From the aisle, a removable hexagon key turns this shaft half a turn to earth a 10 kV feeder, with about 20 N m; 200 are made a year. Measured back from the cubicle's front, it passes a wall at 620 to 622 mm, carries a welded cam 20 mm wide from 622.5 mm, and ends in the back sheet at 1,278 mm, where it must not come through by more than 5 mm. The breaker truck's steel front, 3 mm thick, stands at 173 mm in service and moves 200 mm toward the aisle: the shaft must pass through it, must be locked against turning while it is there, and must keep it from returning once the circuit is earthed. At 1,125 to 1,135 mm, a bare live copper bar 40 mm wide hangs beside the shaft, its middle 140 mm from the shaft's axis; the switchgear must withstand impulses of 75 kV.

A flat on the shaft and a D-shaped hole in the truck's front make the whole interlock, with no extra parts. The flat lies 6 mm above the axis and runs from the front end to y = 183, just past the truck's front. Turned by 180 degrees, the round side meets the hole's flat and blocks the truck.

The shaft is 20 mm mild steel, where 20 N m causes 13 MPa in the full section and about 28 MPa in the thinnest wall at the key's socket. It starts at y = 3, so the withdrawn truck front, at y = -27, is clear of it, and the key reaches it through the same hole.

The socket is 10 mm across flats and 15 mm deep. It sits 1 mm below the axis, which leaves 2 mm of steel under the flat. At the back, a 16 mm tip, 4.2 mm long, turns in the sheet, and its shoulder stops the shaft from moving backward. The shaft is turned, milled, broached and zinc plated.

Bare, the shaft would pass too near the live bar: 140 - 20 - 10 = 110 mm of air, where 75 kV needs 120 mm. So a heat-shrink busbar sleeve for 12 kV, 3 mm thick once shrunk, covers it from y = 980 to y = 1,260. The 107 mm of air that are left hold only about 75 x 107 / 120 = 67 kV, so a discharge may cross them, but it ends on the sleeve. On its way it uses up about 0.5 kV per mm, or 107 x 0.5 = 54 kV; the other 21 kV fall to the sleeve, which at 10 kV per mm holds 30 kV. Beyond its ends, the bare steel is at least 166 mm from the bar. With the sleeve on, the shaft wouldn't pass the wall's close hole, so the sleeve is slid on from behind and shrunk once the shaft is through the wall, before the back sheet is fitted. As the air stays under 120 mm, the cubicle's impulse test has to include this spot, with the sleeve on.

The part in CadQuery (millimetres):

```python
"""Earthing shaft. Its flat runs in the shield's D-hole: it can't turn with the truck in, and the truck can't go in when it is turned."""

from math import cos, radians
import cadquery as cq

BAY = 750
WIDE_BAY = 1125
DEPTH = 1280
SHEET = 2
SHIELD_Y = {BAY: 173, WIDE_BAY: 55}
EARTH_NOSE = 170
EARTH_SHAFT = 20
EARTH_FLAT = 6
EARTH_TIP = (16, 4.2)
EARTH_KEY = (10, 15, -1)
EARTH_FLAT_END = 10


def section(y):
    """The sketch is drawn in (x, z); a negative extrusion runs towards +y."""
    return cq.Workplane("XZ", origin=(0, y, 0))


bay = BAY

front, seat, (flats, depth, offset) = SHIELD_Y[bay] - EARTH_NOSE, DEPTH - SHEET - 0.2, EARTH_KEY

# A heat-shrink sleeve for 12 kV, not drawn, covers it from y = 980 to 1260, beside the live bar; it is fitted once the shaft is through the wall
shaft = section(front).circle(EARTH_SHAFT / 2).extrude(-(seat - front))
tip = section(seat).circle(EARTH_TIP[0] / 2).extrude(-EARTH_TIP[1])
flat = (
    section(front)
    .center(0, (EARTH_FLAT + EARTH_SHAFT) / 2)
    .rect(2 * EARTH_SHAFT, EARTH_SHAFT - EARTH_FLAT)
    .extrude(-(SHIELD_Y[bay] + EARTH_FLAT_END - front))
)
hexagon = section(front).center(0, offset).polygon(6, flats / cos(radians(30))).extrude(-depth)
bore = section(front).center(0, offset).circle((flats - 0.2) / 2).extrude(-(depth + 3))

result = shaft.union(tip).cut(flat).cut(hexagon).cut(bore)
```
